The main brush roller of a robot cleaner is driven from its left end. This part holds the gears, motor and bearing there, and is one of the floating brush deck's two pivots.

- Datum: the deck's flat left end; (rearward, up) from the roller axis; depth toward the roller.
- Ball bearing 8 × 16 × 5 at (0, 0), far face at depth 2.8.
- Motor Ø27.7 on the roller side, centred at (−33.5, 19.8), face at depth 0; Ø10 boss, two M2.5 threads 16 apart.
- Gear pin 2 × 14 at (−14.7, 14.7). Gears: Ø27.2 at (0, 0), Ø33 on the pin; stack 11 mm high.
- Deck screws, 2.9 mm, at (±26, 0).
- Chassis seat for the pivot: 4.6 mm slot at (−48, 0), depth 5.9 to 9.4.
- Floor 20 mm below the axis; keep 3 mm off it.
- Jam torque 0.2 N·m. A separate lid closes the outside, held by 2.2 × 6.5 mm thread-forming screws. 60,000 a year.

Motor, gear pin and bearing must keep their distances while the deck is knocked about, so one moulding in 30 % glass-filled nylon holds all three. It is an open tub with a 2.2 mm floor and 1.8 mm walls, drawn tightly round the gears; its lowest point is 3.7 mm above the floor.

The bearing presses into a 15.9 mm seat in a cup that reaches into the deck's open end. A 13.4 mm hole in the cup's floor leaves a shoulder under the outer ring only. The gear pin stands in a blind hole, and the lid carries its other end.

The pivot grows from the same piece: a 7.6 mm boss, then a 4.4 mm stub 6.3 mm long. A roller jammed in a rug pulls with 0.2 N·m ÷ 20 mm = 10 N. If this stub takes it all at the far end of its seat, 3.8 mm from the root, it sees under 5 MPa. Three inner bosses take the lid's screws, with pilots widened to 1.9 mm for the filled nylon.

The model, in CadQuery:

```python
"""Roller gear case. x rearward and y up from the roller's axis; z = 0 on the deck's left end, +z away from the roller, so the brief's depth is -z."""

import math
import cadquery as cq

THIN = 1.8
DRAFT = 0.6
THIN_BLEND = THIN / 2
RIB_BLEND = 0.6
CLEAR_D = 3.2
SMALL_BOSS_D = 4.8
SMALL_PILOT_D = 1.7
PRESS = 0.1  # interference of a moulded seat; each is backed by a shoulder or a knurl
SIDES = (1, -1)  # right, left


def polar(radius, angle, centre=(0, 0)):
    return centre[0] + radius * math.cos(math.radians(angle)), centre[1] + radius * math.sin(math.radians(angle))


CASE_T, CASE_H, BOX_H = 2.2, 13.4, 15.6
PINION_Z, PIN_D, PIN_L = 14, 2, 14
BEARING_W, BEARING_D = 5, 16  # ball bearing 688
BEARING_Z = CASE_T - BEARING_W
ROLLER_REDUCTION = ((0.8, 32, 20), (0.5, 64, PINION_Z))
MOTOR_BOSS = 10
MOTOR_SCREWS = 16


def train(stages, directions):
    """Place (x, y) of each shaft from the output to the motor."""
    shafts = [(0, 0)]
    for (module, wheel, pinion), way in zip(stages, directions):
        shafts.append(polar(module * (wheel + pinion) / 2, way, shafts[-1]))
    return shafts


ROLLER_WAYS = (135, 165)
ROLLER_TRAIN = train(ROLLER_REDUCTION, ROLLER_WAYS)
DECK_PIVOT = 48
TRUNNION_D = 4.4
TRUNNION_X = (73, 79.3)
TROUGH_X = (-84.9, 83)
CASE_SCREWS = [(-26, 0), (26, 0)]


def discs(d, points, start, end, draft=0):
    """Discs extruded from one level to another, tapering on the way."""
    return cq.Workplane("XY", origin=(0, 0, start)).pushPoints(points).circle(d / 2).extrude(end - start, taper=draft)


def hull(circles, level, inset=0):
    """The figure that a band stretched round circles (x, y, r) encloses."""
    outer = [max(circles, key=lambda c: polar(1, a)[0] * c[0] + polar(1, a)[1] * c[1] + c[2]) for a in range(360)]
    ring = [c for c, before in zip(outer, outer[-1:] + outer) if c != before]
    normals = [math.degrees(math.atan2(b[1] - a[1], b[0] - a[0]) - math.acos((a[2] - b[2]) / math.dist(a[:2], b[:2]))) for a, b in zip(ring, ring[1:] + ring)]
    figure = cq.Workplane("XY", origin=(0, 0, level))
    for i, ((x, y, r), start, end) in enumerate(zip(ring, normals[-1:] + normals, normals)):
        first, middle, last = (polar(r - inset, angle, (x, y)) for angle in (start, start + (end - start) % 360 / 2, end))
        figure = figure.lineTo(*first) if i else figure.moveTo(*first)
        figure = figure.threePointArc(middle, last)
    return figure.close()


def bosses(d, points, start, end, root):
    """Tapered bosses; root blends the foot into the face that it stands on."""
    foot = discs(d + 2 * (root + 0.1), points, start, start - math.copysign(0.2, end - start))
    return (
        foot.union(discs(d, points, start, end, DRAFT))
        .edges("%CIRCLE")
        .edges(cq.selectors.RadiusNthSelector(1))
        .fillet(root)
    )


def pilots(d, points, mouth, floor):
    """Holes for thread-forming screws, on tapered core pins: d wide a little way in."""
    return discs(d + 0.06, points, mouth, floor, 0.55)


def lead_ins(d, points, mouth, way):
    """Chamfers at the mouths of bores that run up (1) or down (-1) from that level."""
    return discs(d + 0.8, points, mouth, mouth + 0.5 * way, 45)


def case_circles(shafts, stages):
    """Room for each wheel, and for the motor's screws."""
    return [(x, y, module * (count / 2 + 1) + 0.9 + THIN) for (x, y), (module, count, _) in zip(shafts, stages)] + [(*shafts[-1], 14)]


def motor_screws(shafts, ways):
    return [polar(MOTOR_SCREWS / 2, ways[-1] + side * 90, shafts[-1]) for side in SIDES]


def gear_tub(circles, shafts, ways):
    """The open case, with the motor's seat and the gear pins' holes."""
    room = hull(circles, CASE_H, THIN).extrude(CASE_T - CASE_H, taper=DRAFT).faces("<Z").edges().fillet(THIN_BLEND)
    return (
        hull(circles, CASE_H).extrude(-CASE_H, taper=DRAFT)
        .cut(room)
        .cut(discs(MOTOR_BOSS + 0.1, shafts[-1:], 0, CASE_T))
        .cut(lead_ins(MOTOR_BOSS + 0.1, shafts[-1:], 0, 1))
        .cut(discs(2.8, motor_screws(shafts, ways), 0, CASE_T))
        .cut(discs(PIN_D + 0.04, shafts[1:-1], CASE_T, (BOX_H - PIN_L) / 2))  # the lid carries the pins' other ends, and shuts them in
    )


ROLLER_LID_SCREWS = [(14, 14), (-DECK_PIVOT + 9, 0.5), (-26, 32)]
ROLLER_CIRCLES = case_circles(ROLLER_TRAIN, ROLLER_REDUCTION) + [(-DECK_PIVOT, 0, 7), (CASE_SCREWS[1][0], 0, 5.6), (*ROLLER_LID_SCREWS[0], 5.6),
    (*ROLLER_LID_SCREWS[2], 5.6)]

case = gear_tub(ROLLER_CIRCLES, ROLLER_TRAIN, ROLLER_WAYS)

# bearing cup
axis = [(0, 0)]
case = (
    case.union(bosses(BEARING_D + 3.8, axis, 0, BEARING_Z - 1.6, THIN_BLEND))
    .cut(discs(BEARING_D - PRESS, axis, CASE_T, BEARING_Z))
    .cut(lead_ins(BEARING_D, axis, CASE_T, -1))
    .cut(discs(BEARING_D - 2.6, axis, BEARING_Z, BEARING_Z - 1.6))
)

# lid bosses
case = (
    case.union(bosses(SMALL_BOSS_D, ROLLER_LID_SCREWS, CASE_T, CASE_H - 1.5, RIB_BLEND))
    .cut(pilots(SMALL_PILOT_D + 0.2, ROLLER_LID_SCREWS, CASE_H - 1.5, CASE_T + 2))  # wider in filled nylon
    .cut(discs(CLEAR_D, CASE_SCREWS, 0, CASE_T))
)

# trunnion
pivot = [(-DECK_PIVOT, 0)]
shoulder, tip = (x + TROUGH_X[0] for x in TRUNNION_X[::-1])
case = (
    case.union(bosses(7.6, pivot, 0, shoulder, THIN_BLEND))
    .union(discs(TRUNNION_D, pivot, shoulder, tip))
    .cut(discs(3.6, pivot, CASE_T, shoulder + 2, DRAFT))
)

result = case
```
